Job: keep a motor coil's wire off the steel tooth it is wound on, and off the next coil in the same slot. There is one liner for each side of a tooth, 24 a motor and 720,000 a year.

Origin: motor axis at the middle of the stack, tooth along x. The slot wall runs up the shoe at x 23.9, along the tooth's flank at y 3 and out along the yoke at x 32.6, with R0.5 corners. The next coil begins at the slot's middle, on the 15° line. The stack is 48 mm long and may be 0.4 longer. At each end a plastic insulator replaces the last 2.4 mm of slot wall, flush with the steel. The coils bulge out past the stack.

Winding needs the slot open. Copper space is short, the supply is 200 V and the copper may reach 130 °C.

Every tenth of a millimetre here costs copper, so I use polyester film 0.19 mm thick, die cut flat and creased hot. It suits 130 °C.

The channel covers shoe, flank and yoke and fits the R0.5 corners. It is 47.6 mm long, so it laps each insulator by 2.2 mm, and still by 2 mm on a stack that is 0.4 long. No steel shows at the joint.

Past the yoke the film turns back as a flap along the slot's middle, 0.1 mm on its own side of the 15° line. During winding it stays open; afterwards it folds over the coil and shuts it off from the next one. The flap is 53 mm long, 2.5 mm past each end of the stack, because the coils also face each other there.

The piece is symmetrical end to end. Turned over, it fits the tooth's other flank, so one die serves both sides.

The part in CadQuery (millimetres):

```python
"""Slot liner. Film on one flank of the tooth; turned over, it fits the other. The flap is held open for winding, and then shuts the coil off from its neighbour."""

import math
import cadquery as cq

TEETH = 12
STACK = 48
TOOTH_W = 6
SHOE_X, YOKE_X = 23.9, 32.6  # the slot's ends, along the tooth
SLOT_R = 0.5
LINER_T, LINER_L = 0.19, STACK - 0.4  # it laps each insulator by 2.2, and by 2 on a stack that is 0.4 long
LINER_LEG = 6  # how far from the tooth's middle the leg at the shoe ends
FLAP_X, FLAP_GAP = 23.4, 0.1  # the flap between two coils: its tip, and how far it lies off the slot's middle
FLAP_W, FLAP_OVER = 8.4, 2.5  # what stands past each end of the stack


def tan(angle):
    return math.tan(math.radians(angle))


def liner_corners(inset=0):
    """The liner's back, or its face: along the shoe, the tooth and the yoke, then over the coil along the slot's middle."""
    half, shoe, flank, yoke = 180 / TEETH, SHOE_X + inset, TOOTH_W / 2 + inset, YOKE_X - inset
    flap = lambda x: (x, x * tan(half) - (FLAP_GAP + inset) / math.cos(math.radians(half)))
    return [(shoe, LINER_LEG), (shoe, flank), (yoke, flank), flap(yoke), flap(FLAP_X + inset * math.sin(math.radians(half)))]


def at_corners(inset):
    """Picks the long edges at the three bends of the liner's back, or of its face."""
    bends = [cq.Vector(x, y, 0) for x, y in liner_corners(inset)[1:-1]]
    return lambda edge: any((edge.Center() - bend).Length < 0.01 for bend in bends)


liner = (
    cq.Workplane("XY", origin=(0, 0, -LINER_L / 2))
    .polyline(liner_corners() + liner_corners(LINER_T)[::-1])
    .close()
    .extrude(LINER_L)
)
# the face first: the back's rounding would cut through a sharp inner corner
for inset in (LINER_T, 0):
    liner = liner.edges("|Z").filter(at_corners(inset)).fillet(SLOT_R - inset)

flap = (
    cq.Workplane("XY")
    .box(FLAP_W, LINER_T, STACK + 2 * FLAP_OVER, centered=(False, False, True))
    .translate((0, -LINER_T, 0))
    .rotate((0, 0, 0), (0, 0, 1), 180 / TEETH)
    .translate((*liner_corners()[-1], 0))
)

result = liner.union(flap)
```
